- The seat of an exercise bike's handlebar, and the nut for its clamp lever.
- Datum: the lever's stud axis, at the top face of a sheet steel shoe, 57.7 mm wide outside, that slides on a rail. The shoe is fixed under this part and cut to its length.
- The M10 stud comes up through the shoe and reaches 11 mm above it.
- The handlebar, a 28.6 mm tube, lies across the top, right over the stud. A steel strap over the tube, 31.7 mm from front to back, is fixed down to this part.
- Loads: 1,000 N downwards on the grips, 140 mm ahead of the stud, or 400 N at 314 mm ahead. They try to tip the shoe over its front edge or, at full reach, over the rail's end, 25 mm ahead of the stud.
- 20,000 a year; indoors.

What matters is the pull on the stud when somebody leans on the grips. The part is 66 mm long but set 10 mm forwards, so it reaches 43 mm ahead of the stud and 23 mm behind. With 400 N at the far end, and the rail under its whole length, the stud pulls 400 x (314 - 43) / 43 = 2.5 kN. Centred, with 33 mm ahead, it would be 3.4 kN. At full reach the rail's end decides instead: 400 x (314 - 25) / 25 = 4.6 kN.

S355 flat bar, 57.15 x 19.05 mm, needs only a saw cut and one hole. Its width suits the shoe, so the weld runs along both sides. Its 19 mm height takes the stud's 11 mm of thread and leaves 8 mm below the handlebar.

The 23 mm behind the stud leave about 7 mm of flat behind the strap for its weld. The M10 thread is tapped after welding, so it stays true, and is masked when the handlebar is coated. By then the handlebar shuts the top of the hole, so the tap comes up through the shoe's 11 mm hole. It cuts 13 mm of full thread, 2 mm more than the stud takes, and the 6 mm above are room for the tap's lead.

The part in CadQuery (millimetres):

```python
"""Handlebar block. z points forwards and x down; the origin is on the stud's axis at half the block's height, 9.5 mm above the shoe's top face."""

import cadquery as cq

SHOE_LONG = 66
SHOE_X = 10
BLOCK = (57.15, 19.05)

BLOCK_HOLE = 10
BLOCK_ENDS = (SHOE_X - SHOE_LONG / 2, SHOE_X + SHOE_LONG / 2)

bore = (
    cq.Workplane("YZ", origin=(-BLOCK[1] / 2, 0, 0))
    .circle(BLOCK_HOLE / 2)
    .extrude(BLOCK[1])
)

result = (
    cq.Workplane("XY", origin=(0, 0, BLOCK_ENDS[0]))
    .rect(BLOCK[1], BLOCK[0])
    .extrude(SHOE_LONG)
    .edges("|Z")
    .fillet(2)
    .cut(bore)
)
```
